- One of two fingers that close a robot's hand over a ladder rung. A separate hook-shaped tip does the gripping.
- Distances along the finger start at the link's pin, an M3 screw at 0. The link rides on a face 10.5 mm above the hand's outer plate.
- The finger turns on a 6 mm steel post at 24 mm. Between the post's shoulder, 4.5 mm above the outer plate, and the second plate there is 15.5 mm for the whole pivot, end play included.
- The tip's socket is 14.4 × 5.4 mm, centred about 8 mm above the outer plate. It runs from 85 to 110 mm, with M3 screws at 93 and 105 mm.
- Worst load: 85 N along the hand, 51.5 mm above the outer plate and 31 mm beside the pivot. It pulls the finger both sideways and open. The shut finger leans 12° toward the load's line.
- Dry, indoors. Eight a year.

The load passes 43.5 mm to one side of the finger, so the pivot must resist tilting. A flat strip on one short bush would rock. I give the strip a 14 mm square boss, 13.1 mm high, with a flanged plain bush in each end. With the two 1 mm flanges it fills 15.1 of the 15.5 mm, leaving 0.4 mm of play. The bush centres are 9.1 mm apart and the worse one takes 411 N.

The rest is 14 × 5 mm, to fit the tip's socket. At an M3 hole, 85 N × 43.5 mm gives 81 N/mm² and bending in the finger's plane adds 13. That suits 6061-T6, with a margin of nearly three.

The outline is laser-cut from 15 mm plate, 1 mm over all round. The sides, the boss's top and the strip beside the boss are then milled to size, since a laser's edge in plate that thick can stray by more than the socket's 0.4 mm of play. Holes are drilled, tapped and reamed in the same set-up, which keeps pivot and screws in line. A 2 mm radius eases the boss's root. The M3 holes form a row at 6 mm pitch, and the tip uses the last and third last.

CAD program (FreeCAD, mm):

```python
"""Finger. From the link's pin at the tail along +y. Its underside is at z = 0, which lies 5.5 mm above the hand's outer plate. The tip is screwed to the last and the third last of the row of M3 holes.

The boss holds two bushes 15 mm over their ends, since the robot hangs to one side of the finger"""

import math

import FreeCAD as App
import Part
from FreeCAD import Vector

EDGE_BREAK = 0.4
FLANGED_BUSH_OD = 8  # housing bore
FLANGED_BUSH_T = 1  # flange thickness
HAND_GAP = 20
FINGER_W = 14
FINGER_T = 5
FINGER_L = 110
PIVOT_ALONG = 24
SPARE_ALONG = 10
ROW_START, ROW_PITCH, ROW_COUNT = 57, 6, 9
POST_BASE_H = 4.5
PIVOT_PLAY = 0.4
BOSS_ROOT_R = 2
FINGER_Z = POST_BASE_H + FLANGED_BUSH_T
BOSS_H = HAND_GAP - FINGER_Z - FLANGED_BUSH_T - PIVOT_PLAY
FINGER_ROW = [ROW_START + k * ROW_PITCH for k in range(ROW_COUNT)]


def finger_outline():
    w, r = FINGER_W / 2, 2
    m = r * (1 - math.sqrt(0.5))  # from the corner to the middle of its arc, along x and y
    tail_right, tail_left = Vector(w, 0, 0), Vector(-w, 0, 0)
    right, top_right = Vector(w, FINGER_L - r, 0), Vector(w - r, FINGER_L, 0)
    top_left, left = Vector(-w + r, FINGER_L, 0), Vector(-w, FINGER_L - r, 0)
    edges = [
        Part.Arc(tail_left, Vector(0, -w, 0), tail_right).toShape(),
        Part.LineSegment(tail_right, right).toShape(),
        Part.Arc(right, Vector(w - m, FINGER_L - m, 0), top_right).toShape(),
        Part.LineSegment(top_right, top_left).toShape(),
        Part.Arc(top_left, Vector(-w + m, FINGER_L - m, 0), left).toShape(),
        Part.LineSegment(left, tail_left).toShape(),
    ]
    return Part.Face(Part.Wire(edges))


finger = finger_outline().extrude(Vector(0, 0, FINGER_T))
boss = Part.makeBox(FINGER_W, FINGER_W, BOSS_H, Vector(-FINGER_W / 2, PIVOT_ALONG - FINGER_W / 2, 0))
finger = finger.fuse(boss).removeSplitter()
roots = [
    e for e in finger.Edges
    if abs(e.CenterOfMass.z - FINGER_T) < 1e-3
    and abs(abs(e.CenterOfMass.y - PIVOT_ALONG) - FINGER_W / 2) < 1e-3
]
finger = finger.makeFillet(BOSS_ROOT_R, roots)

holes = [Part.makeCylinder(3 / 2, FINGER_T + 2, Vector(0, y, -1)) for y in (0, SPARE_ALONG, *FINGER_ROW)]
finger = finger.cut(holes)

# H7, for the flanged bushes
bore = Part.makeCylinder(FLANGED_BUSH_OD / 2, BOSS_H + 2, Vector(0, PIVOT_ALONG, -1))
countersink = Part.makeCone(
    FLANGED_BUSH_OD / 2,
    FLANGED_BUSH_OD / 2 + EDGE_BREAK,
    EDGE_BREAK,
    Vector(0, PIVOT_ALONG, BOSS_H - EDGE_BREAK),
)
finger = finger.cut(bore).cut(countersink)

result = finger.removeSplitter()
Part.show(result)
```
